At each end of a 40 mm air-cylinder stroke, an elastic pad must stop about 2.5 kg moving at 300 mm/s before metal meets metal. The pad is bonded in a rounded seat 12.4 × 19.4 mm with 3.2 mm corners and 1.8 mm deep, and a flat metal face lands on it squarely. The air, at up to 8 bar, keeps pushing with up to 1,010 N, under which the metal faces must stay about 1 mm apart so that the end position repeats. Each unit uses two pads, 4,000 a year.

The blow itself is small, 0.5 × 2.5 × 0.3² = 0.11 J, but the air pushes on behind it. Polyurethane of 95 Shore A takes both in little height, and injection moulding suits the small closed shape.

The pad is 12 × 19 × 3 mm, so it stands 1.2 mm out of its seat. Rubber-like material hardly changes volume: a solid pad held at its rim would have nowhere to go and would be much stiffer. A 6 × 13 mm window leaves a ring with 3 mm walls that can bulge inward. The window must stay free of glue.

I estimate 3 kN/mm. The steady push at 8 bar then sets the pad by 1,010 / 3,000 = 0.34 mm and leaves 0.86 mm between the faces; at 6 bar, 760 N sets it by 0.25 mm and leaves 0.95 mm. That is about the 1 mm asked for, but the end position repeats only while the air pressure is steady. A landing at 8 bar squeezes the pad about 0.77 mm, which still keeps the metal 0.43 mm apart. The stiffness is still to be tested. One degree of draft releases it from the mould.

The model, in FreeCAD:

```python
"""Bumper."""

import math
import FreeCAD as App
import Part
from FreeCAD import Vector

BUMPER_W = 12
BUMPER_L = 19
BUMPER_R = 3
BUMPER_H = 3
BUMPER_WALL, BUMPER_WINDOW_R = 3, 1  # the pad is a ring, and bulges into its window while the seat holds its rim
DRAFT = 1


def rounded_rectangle(width, length, radius, z=0):
    x, y = width / 2, length / 2
    corners = [(x - radius, y - radius, 0), (radius - x, y - radius, 90),
               (radius - x, radius - y, 180), (x - radius, radius - y, 270)]
    arcs = []
    for cx, cy, start in corners:
        points = []
        for angle in (start, start + 45, start + 90):
            a = math.radians(angle)
            points.append(Vector(cx + radius * math.cos(a), cy + radius * math.sin(a), z))
        arcs.append(points)
    edges = []
    for i, points in enumerate(arcs):
        edges.append(Part.Arc(*points).toShape())
        edges.append(Part.LineSegment(points[2], arcs[(i + 1) % 4][0]).toShape())
    return Part.Wire(edges)


def drafted(width, length, radius, depth, angle=DRAFT):
    """A level rounded rectangle drawn up with walls that lean in."""
    inset = depth * math.tan(math.radians(angle))
    bottom = rounded_rectangle(width, length, radius)
    top = rounded_rectangle(width - 2 * inset, length - 2 * inset, radius - inset, depth)
    return Part.makeLoft([bottom, top], True, True)


def bumper_window():
    return drafted(BUMPER_W - 2 * BUMPER_WALL, BUMPER_L - 2 * BUMPER_WALL, BUMPER_WINDOW_R, BUMPER_H)


bumper = drafted(BUMPER_W, BUMPER_L, BUMPER_R, BUMPER_H)
bumper = bumper.cut(bumper_window())

result = bumper
Part.show(result)
```
